At the lower end of a drone motor's shaft, an M3 x 6 countersunk screw holds the whole rotor together. Your part passes the screw's 1 kN to the circlip above it.

Datum is the face that bears on the circlip, which lies on a bearing's inner ring 8.9 mm across. The shaft's end, 5.99 mm in diameter with a tapped M3 hole, reaches 1.0 mm past that face into your part. It must centre the part but never bottom in it, or the clamp is lost. The screw's head is 5.7 mm across with a 90° cone, and should not stand out.

The part turns at up to 10,600 rpm inside a fixed hole of 12 mm diameter that is open for 3.8 mm from the datum. Rain reaches it. The yearly need is 3,000.

The collar is a small turned disc of 303 stainless, blackened, which stands the rain.

A recess of 6.1 mm centres it on the shaft. The recess is 1.5 mm deep and the shaft enters by 1.0 mm, so 0.5 mm remains for the screw to draw up and the force always reaches the circlip.

The disc is 3.0 mm thick, which leaves a floor of 1.5 mm under the recess. The countersink, 6.0 mm across, takes 1.3 mm of that and hides the head. At the recess's edge the floor shears over π x 6.1 x 1.5 = 29 mm², or 35 MPa at 1 kN.

An outside of 10 mm covers the bearing's inner ring and keeps 1 mm clear of the fixed hole all round. The thickness leaves 0.8 mm of its depth free. The lower outer edge is rounded to 0.4 mm.

The model, in CadQuery:

```python
"""Collar. z = 0 is the outer face, with the countersink; the datum, which bears on the circlip, is the top face at z = 3.0."""

import cadquery as cq

LOWER_BEARING_Z = 0.5
CLIP_T = 0.7
CLIP_Z = LOWER_BEARING_Z - CLIP_T
COLLAR_D, COLLAR_PROUD, COLLAR_ROUND = 10.0, 3.2, 0.4
COLLAR_T = COLLAR_PROUD + CLIP_Z
COLLAR_RECESS, COLLAR_RECESS_D = 1.5, 6.1  # centres it on the shaft
COLLAR_HOLE, COLLAR_SINK = 3.4, 6.0

hole, recess, floor = COLLAR_HOLE / 2, COLLAR_RECESS_D / 2, COLLAR_T - COLLAR_RECESS
collar = (
    cq.Workplane("XZ")
    .moveTo(COLLAR_SINK / 2, 0)
    .lineTo(COLLAR_D / 2 - COLLAR_ROUND, 0)
    .tangentArcPoint((COLLAR_D / 2, COLLAR_ROUND), relative=False)
    .lineTo(COLLAR_D / 2, COLLAR_T)
    .lineTo(recess, COLLAR_T)
    .lineTo(recess, floor)
    .lineTo(hole, floor)
    .lineTo(hole, COLLAR_SINK / 2 - hole)
    .close()
    .revolve(360, (0, 0), (0, 1))
)

result = collar
```
